- First gear of a toy quadcopter's rotor drive, on a small brushed motor.
- Motor shaft: Ø1.0, knurled, reaching 3.8 mm from the motor's front face. A Ø2.5 nose takes up the first 0.5 mm.
- Mating wheel: acetal, 48 teeth, module 0.3, 20°, no profile shift, 9.3 mm away. Its teeth lie 1.0 to 2.9 mm from the motor's front face, and float 0.35 mm nearer and 0.05 mm further.
- Wanted ratio: about 3.7 to 1.
- Torque 0.65 mN·m at 38,000 rpm; 2.8 mN·m when blocked.
- No grease. Must be quiet enough for a living room.
- Fitted from the shaft's free end.
- 400,000 a year.

For 3.7 to 1 against 48 teeth I need 13. So few teeth at 20° would be undercut, so I shift the profile by 0.4 module. That also thickens the roots, and brings the pair close to the 9.3 mm centres.

The pinion is 4.7 mm across the tips and 3.4 mm at the roots, which leaves 1.2 mm of plastic round the bore. When the motor blocks, the teeth carry 2.8 / 1.95 = 1.4 N. PA6 bears that, damps noise and runs dry against acetal.

It is 2.5 mm long, so it spans the wheel's 1.9 mm face and its float, and still fits in front of the motor's nose.

The bore is 0.94 mm, 0.06 mm tight on the knurled shaft, and is gauged. A countersink on the motor side leads the shaft in. The mould has a wire-cut cavity and parts at the opposite face, where a pin gate feeds it, because a gate's stub on the motor side could rub on the nose, only 0.1 mm away. The cavity so lies in the moving half, and a sleeve round the bore's core pin pushes the pinion out.

CAD program (FreeCAD, mm):

```python
"""Pinion. Pressed on the knurl of the 1 mm motor shaft.

z = 0 is the face away from the motor; the countersunk face, z = 2.5, lies 0.6 mm from the motor's front face.
"""

import math
import FreeCAD as App
import Part
from FreeCAD import Vector

MODULE, PRESSURE_ANGLE = 0.3, 20
PINION_THINNING = 0.02
PINION_TEETH = 13
PINION_SHIFT = 0.4
PINION_FACE = 2.5
PINION_BORE = 0.94


def tan(degrees):
    return math.tan(math.radians(degrees))


def polar(radius, degrees):
    return Vector(radius * math.cos(math.radians(degrees)), radius * math.sin(math.radians(degrees)), 0)


def gear_outline(teeth, thinning, shift=0.0):
    """Involute teeth; the first is centred on +x."""
    pitch = MODULE * teeth / 2
    base, tip, root = pitch * math.cos(math.radians(PRESSURE_ANGLE)), pitch + MODULE * (1 + shift), pitch - MODULE * (1.25 - shift)

    def involute(r):
        a = math.acos(min(base / r, 1))
        return math.degrees(math.tan(a) - a)

    at_pitch = math.degrees((MODULE * (math.pi / 2 + 2 * shift * tan(PRESSURE_ANGLE)) - thinning) / 2 / pitch)
    flank = [(r, at_pitch + involute(pitch) - involute(r)) for r in (root, (root + tip) / 2, tip)]
    edges = []
    for k in range(teeth):
        middle = 360 * k / teeth
        rising = [polar(r, middle - a) for r, a in flank]
        falling = [polar(r, middle + a) for r, a in reversed(flank)]
        edges += [
            Part.Arc(*rising).toShape(),
            Part.LineSegment(rising[-1], falling[0]).toShape(),
            Part.Arc(*falling).toShape(),
            Part.LineSegment(falling[-1], polar(root, middle + 360 / teeth - flank[0][1])).toShape(),
        ]
    return Part.Face(Part.Wire(edges))


pinion = gear_outline(PINION_TEETH, PINION_THINNING, PINION_SHIFT).extrude(Vector(0, 0, PINION_FACE))
pinion = pinion.cut(Part.makeCylinder(PINION_BORE / 2, PINION_FACE + 2, Vector(0, 0, -1)))
sink_radius = PINION_BORE / 2 + 0.25
pinion = pinion.cut(Part.makeCone(sink_radius, 0, sink_radius / tan(70 / 2), Vector(0, 0, PINION_FACE), Vector(0, 0, -1)))

result = pinion
Part.show(result)
```
